A 16 mm chromed rod slides and turns through the 27 mm plywood wall of a foosball table, in a 38 mm hole whose centre is 37 mm below the wall's top. This piece, one of a pair, guides it from the inside. The rod already carries moulded figures and a pressed-on handle, and must be changeable in the closed cabinet. A cap outside enters the hole by 5 mm; its 3.5 mm screw runs 14 mm off the rod's axis and ends 23 mm in from the wall's outer face. A 23 mm buffer spring on the rod strikes the bearing with up to 500 N, and a player leaning on the handle loads it sideways with 350 N. It runs dry, indoors; 64,000 a year.

No closed ring can pass the figures or the handle, so the bearing is split along the rod and two equal halves are laid round it. Nylon PA6 slides dry on chrome and moulds well at this number.

- **Bore:** 16.4 mm at its waist, at the wall's inner face, widening both ways with the draft. The rod has 0.4 mm of play and can tilt a little.
- **Sleeve:** 37.6 mm across and 21 mm long. It carries the sideways load into the wood and stays 1 mm clear of the cap.
- **Flange:** 58 mm across and 7 mm thick. The spring's blow goes through it into the wall's face, not into the screw. The rims of a pair press on about 436 mm², so 500 N gives 1.1 MPa.
- **Coring:** the back is hollowed, leaving 2 mm webs and most walls at about 2 to 2.5 mm, to avoid thick nylon that sinks. Three places stay thicker: about 3.2 mm where the sleeve meets the flange, 3 to 3.5 mm between the screw's pilot hole and the sleeve's outside, and 4 to 4.5 mm between that hole and the bore, which may sink a little there.
- **Screw post:** a blind pilot hole, 2.5 mm at its bottom, which gives the screw 17 mm of hold.

The part in FreeCAD (millimetres):

```python
"""Bearing half. Two of these close round the rod from inside the cabinet, and guide it."""

import FreeCAD as App
import Part
from FreeCAD import Vector
from math import radians, tan

DRAFT = 0.6
ROD_D = 16
FLANGE_D, FLANGE_T, BEARING_WALL, BEARING_PLAY = 58, 7, 2.5, 0.4
SEAT_D, SEAT_PLAY = 38, 0.4  # the wall's hole: with the split bearings off, a rod's free end is drawn inside and lifted first, then its handle follows in through this hole at an angle
SLEEVE_L = 21
POST_Y = 14
WEB_T = 2
WEBS = 4
BOSS_D = 7
BOSS_PILOT = 2.5


def core_pin(d, length):
    """A drafted pin, d across at its tip on the origin, that widens along +z."""
    return Part.makeCone(d / 2, d / 2 + length * tan(radians(DRAFT)), length)


def waisted_bore(d, length):
    """The bore that two drafted pins leave when they meet at z = 0."""
    pin = core_pin(d, length)
    return pin.fuse(pin.mirror(Vector(0, 0, 0), Vector(0, 0, 1)))


def drafted_bar(length, width, height):
    """A bar along x, centred on the origin, whose long sides widen along +z."""
    x, y = -length / 2, width / 2
    top = y + height * tan(radians(DRAFT))
    profile = Part.makePolygon(
        [Vector(x, -y, 0), Vector(x, y, 0), Vector(x, top, height), Vector(x, -top, height), Vector(x, -y, 0)]
    )
    return Part.Face(profile).extrude(Vector(length, 0, 0))


def bearing_shell(length, bore_d):
    """Half of a flanged sleeve, on the +y side of the rod; the wall's face is z = 0. Its webs carry a buffer's blow to the wood."""
    skin, seat, rim = FLANGE_T - BEARING_WALL, (SEAT_D - SEAT_PLAY) / 2, FLANGE_D / 2
    bore, lean = waisted_bore(bore_d, SLEEVE_L), tan(radians(DRAFT))
    origin, up = Vector(0, 0, 0), Vector(0, 0, 1)
    shell = Part.makeCone(rim, rim - FLANGE_T * tan(radians(1)), FLANGE_T)
    shell = shell.makeFillet(4, [e for e in shell.Edges if e.BoundBox.ZMin > FLANGE_T / 2])
    shell = shell.fuse(Part.makeCone(seat, seat - length * lean, length, origin, Vector(0, 0, -1)))
    for z, inner, outer in ((-length, bore_d / 2 + BEARING_WALL, seat - WEB_T), (0, seat + 1, rim - BEARING_WALL)):
        height = skin - z
        pockets = Part.makeCone(outer, outer - height * lean, height)
        pockets = pockets.cut(Part.makeCone(inner, inner + height * lean, height))
        for i in range(1, WEBS):
            pockets = pockets.cut(drafted_bar(FLANGE_D, WEB_T, height).rotated(origin, up, i * 180 / WEBS))
        pockets = pockets.cut(drafted_bar(FLANGE_D, FLANGE_D, height).translated(Vector(0, WEB_T - rim, 0)))
        boss = drafted_bar(BOSS_D + 2, BOSS_D, height).rotated(origin, up, 90)
        pockets = pockets.cut(boss.translated(Vector(0, POST_Y, 0)))
        shell = shell.cut(pockets.translated(Vector(0, 0, z)))
    # the joint with its twin, drafted both ways
    outline = [(0, 0), (rim * lean, -rim), (FLANGE_D, -rim), (FLANGE_D, rim), (rim * lean, rim), (0, 0)]
    joint = Part.Face(Part.makePolygon([Vector(-FLANGE_D, y, z) for y, z in outline]))
    joint = joint.extrude(Vector(2 * FLANGE_D, 0, 0))
    return shell.common(joint).cut(bore)


shell, pilot = bearing_shell(SLEEVE_L, ROD_D + BEARING_PLAY), core_pin(BOSS_PILOT, SLEEVE_L + FLANGE_T)

result = shell.cut(
    pilot.rotated(Vector(0, 0, 0), Vector(1, 0, 0), 180).translated(Vector(0, POST_Y, FLANGE_T - BEARING_WALL))
).removeSplitter()
Part.show(result)
```
